We need the lid of a slide-in drone battery, 30,000 a year. Heights are from the tray's rim; lengths run back from the pack's front end.

- **Tray:** 21.9 x 31.9 mm, corners 2.1 mm. Its 0.7 mm wall is cut to a 0.4 mm outer rim for 1.3 mm down, except over 4 mm at the middle of the front.
- **Inside:** the soft cell starts at 3.5 mm, but its sealed edge runs on forward to 1 mm, 6.5 mm down. A protection board, 16 mm wide, stands from 2.05 to 2.65 mm, between 0.9 and 6.1 mm down.
- **Terminals:** two strips, 3.6 mm wide, at 2.8 mm either side of centre. They lie on top and turn down to the board's front face.
- **Above:** the flight board is at 2.2 mm. The pack has 0.2 mm of lift.
- **Tail:** above the pack, the body's rear wall has an opening 10.4 mm wide, or 12.8 mm from 2.3 mm up, which the lid should mostly cover. A fin overhangs it at 3.7 mm, or 4.3 mm within 3.5 mm of centre.

The terminals must never short, nor the board touch the cell.

The pack must stay shut for good, so lid and tray are both PA6 and are welded ultrasonically. The lid is a 0.6 mm plate with a stepped lip. The lower step, 0.45 mm inside the outline, finds the tray's rim. The upper one overlaps the rim by 0.2 mm and melts over 0.5 mm of depth. A gap in the lip fits the tray's 4 mm of whole wall.

A bulkhead 0.7 mm thick hangs 5.6 mm down, in the space between protection board and cell. On top, a skid 0.8 mm wide parts the terminals. It ends 0.2 mm under the flight board, so it also holds the pack's nose down. Two slots let the terminals through.

At the tail a plate 10 mm wide rises to 3.5 mm and covers most of the opening. Its top corners are cut back 1.7 mm across and 0.5 mm down, which leaves 0.5 mm under the fin even when the pack lifts. Injection moulding makes all this in one piece.

CAD program (build123d, mm):

```python
"""Battery lid, top up, front end toward +y. The tray's rim is at z = 11.2, the pack's front end at y = 13.1."""

from functools import cache
from build123d import *

PLAY = 0.1                          # between mouldings
PACK_W, PACK_Y, PACK_WALL = 21.9, (-18.8, 13.1), 0.6
CELL = (20, 30, 7)
TAPE, SWELL = (16, 22, 0.1), 0.6                        # under the cell, and the room above it
PACK_FLOOR = 2.9
PACK_Z = (PACK_FLOOR, PACK_FLOOR + 2 * PACK_WALL + TAPE[2] + CELL[2] + SWELL)
PACK_CORNER = 2.1
WELD_WALL, WELD_RIM = 0.7, 0.4                          # the wall at the seam, and what its rebate leaves of it
WELD_LIP, WELD_SHEAR, WELD_DEEP = 0.9, 0.2, 0.5         # the depth of the lid's lip, its interference in the rim, and how deep it melts in
WELD_KEY = 4
BAY_PLAY = 0.2
GRIP_W = 10
GRIP_TOP = 14.7
GRIP_RELIEF = (1.7, 0.5)                                # off each top corner of the grip, across and down
SKID_Y, SKID_W = (4, 12.6), 0.8                         # parts the terminals, and holds the pack's nose down under the flight board
PROTECTION, PROTECTION_Z, BULKHEAD_T = (16, 0.6, 5.2), 5.1, 0.7
TERMINAL_X = 2.8
TERMINAL_W = 3.6
TERMINAL_T = 0.25
TERMINAL_Y = (5.5, 11.3)
BOARD_Z = 13.4
UP = (Align.CENTER, Align.CENTER, Align.MIN)


def both_sides(x, y, z, turn=0):
    return [Location((s * x, y, z), (0, 0, turn if s > 0 else 180 - turn)) for s in (1, -1)]


LID_Z = PACK_Z[1] - PACK_WALL
PROTECTION_Y = TERMINAL_Y[1] - TERMINAL_T


def pack_plan(inset):
    with BuildSketch() as plan:
        with Locations((0, sum(PACK_Y) / 2)):
            RectangleRounded(PACK_W - 2 * inset, PACK_Y[1] - PACK_Y[0] - 2 * inset, PACK_CORNER - inset)
    return plan.sketch


@cache
def make_battery_lid():
    with BuildPart() as lid:
        with BuildSketch(Plane.XY.offset(LID_Z)):
            add(pack_plan(0))
        extrude(amount=PACK_WALL)
        chamfer(lid.faces().sort_by(Axis.Z)[-1].edges(), 0.3)
        # the lip of the shear joint, flush with the tray's inside: its lower step finds the rebate, its upper one melts into the rim
        for inset, deep in ((WELD_RIM + 0.05, WELD_LIP), (WELD_RIM - WELD_SHEAR, WELD_DEEP)):
            with BuildSketch(Plane.XY.offset(LID_Z)):
                add(pack_plan(inset))
                add(pack_plan(WELD_WALL), mode=Mode.SUBTRACT)
                with Locations((0, PACK_Y[1])):
                    Rectangle(WELD_KEY + 2 * PLAY, 2 * WELD_WALL + 1, mode=Mode.SUBTRACT)
            extrude(amount=-deep)
        with BuildSketch(Plane.YZ):     # the grip: the plate at the tail that covers most of the rear wall's opening
            Polygon((PACK_Y[0], LID_Z), (PACK_Y[0] + 1, LID_Z), (PACK_Y[0] + 0.9, GRIP_TOP), (PACK_Y[0] + 0.1, GRIP_TOP), align=None)
        extrude(amount=GRIP_W / 2, both=True)
        with Locations(*both_sides(GRIP_W / 2, PACK_Y[0], GRIP_TOP)):       # its corners pass under the fin even when the pack lifts
            Box(2 * GRIP_RELIEF[0], 3, 2 * GRIP_RELIEF[1], mode=Mode.SUBTRACT)
        with BuildSketch(Plane.YZ):
            Polygon((SKID_Y[0], PACK_Z[1]), (SKID_Y[1], PACK_Z[1]), (SKID_Y[1] - 1.5, BOARD_Z - BAY_PLAY), (SKID_Y[0] + 1.5, BOARD_Z - BAY_PLAY), align=None)
        extrude(amount=SKID_W / 2, both=True)
        with BuildSketch(Plane.XY.offset(LID_Z)):       # a bulkhead parts the cell from the protection module and the terminals
            with Locations((0, PROTECTION_Y - PROTECTION[1] - BULKHEAD_T / 2)):
                Rectangle(PROTECTION[0], BULKHEAD_T)
        extrude(amount=PROTECTION_Z + 0.5 - LID_Z, taper=0.55)
        with Locations(*[(s * TERMINAL_X, TERMINAL_Y[1] - 0.35, LID_Z) for s in (1, -1)]):
            Box(TERMINAL_W + PLAY, 0.8, PACK_WALL, align=UP, mode=Mode.SUBTRACT)
    return lid.part


result = make_battery_lid()
```
